Each of the two exhaust pipes of a V8 generator engine stands on a cast elbow and must come off it for service, so the pipe's foot needs a bolted joint; that makes 800 parts a year. Seen from the joint's face and the pipe's axis, the steel pipe is 114.3 mm outside and stops 3 mm above the face, while below lie a 2 mm mica gasket and the elbow's round flange, both 166 mm across, with four M8 bolts on a 138 mm circle at 45° to the engine's axis, whose heads bear on our part with 18 mm collars. The joint gets as hot as diesel exhaust makes it, and on a bumpy road at 2 g it carries about 23 kg of pipe, lagging and half a bellows, centred 0.48 m to one side, or some 220 N m.

Bending sets the thickness here, because the gas pushes with little force. Two bolts, 98 mm from the other pair, share the 220 N m, which gives 220 / (2 x 0.098) = 1.1 kN each. Each pulls 12 mm outside the pipe's wall. If only the 18 mm under a bolt's collar resists, 10 mm plate sees 6 x 1,100 x 12 / (18 x 10²) = 44 MPa. In 4 mm plate it would be about 275 MPa, above the yield point of S235 even when cold.

The part is a flat ring, so it is cut from mild steel plate with all its holes, and it welds readily to the steel pipe. Heat-resisting paint goes on with the pipe.

The bore is 116 mm, the usual size in flanges for this pipe. A close bore of 114.4 mm would be too tight: ordinary steel tube of 114.3 mm may be 1% over, or 115.4 mm, and such a pipe would be 1 mm too big to go in. Now it enters with 0.6 mm to spare, and a pipe of exact size has a gap of 0.85 mm all round, which the weld bridges. Since the pipe stops 3 mm short of the face, a weld can lie in that step and leave the gasket's seat flat. The outside matches the elbow's 166 mm, and the bolt holes are 9 mm.

The model, in build123d:

```python
"""Riser flange."""

import math
from build123d import *

FLANGE_BORE = 116  # for 114.3 mm tube, which may be 1% over
SMALL_FLANGE = (166, 138)
PIPE_FLANGE_T = 10
CLEARANCE = {2.9: 3.2, 3: 3.4, 3.5: 4.5, 4.2: 4.5, 4.8: 5.5, 5: 5.5, 6: 6.6, 6.3: 7, 8: 9, 10: 11, 12: 13.5, 16: 17.5}


def spot(axis, u, v, w):
    """The point at w along an axis; u and v are the other two of x, y, z in their order."""
    return Vector({"X": (w, u, v), "Y": (u, w, v), "Z": (u, v, w)}[axis])


def across(axis, w):
    return {"X": Plane.YZ.offset(w), "Y": Plane.XZ.offset(-w), "Z": Plane.XY.offset(w)}[axis]


def at_angles(radius, angles):
    return [(radius * math.cos(math.radians(a)), radius * math.sin(math.radians(a))) for a in angles]


def around(circle, count, start=0):
    return at_angles(circle / 2, [start + 360 * k / count for k in range(count)])


def discs(d, places=((0, 0),)):
    return [Face(Wire.make_circle(d / 2, Plane((u, v, 0)))) for u, v in places]


def pad(sketches, axis, start, end, mode=Mode.ADD, at=Location()):
    """Extrudes sketches along an axis."""
    sketches = sketches if isinstance(sketches, list) else [sketches]
    place = at * across(axis, start).location
    way = (at * Pos(spot(axis, 0, 0, end - start))).position - at.position
    add([Solid.extrude(place * s, way) for s in sketches], mode=mode)


size = SMALL_FLANGE
hole = CLEARANCE[8]

with BuildPart() as plate:
    pad(discs(size[0])[0] - discs(FLANGE_BORE) - discs(hole, around(size[1], 4, 45)), "Z", 0, PIPE_FLANGE_T)

result = plate.part
```
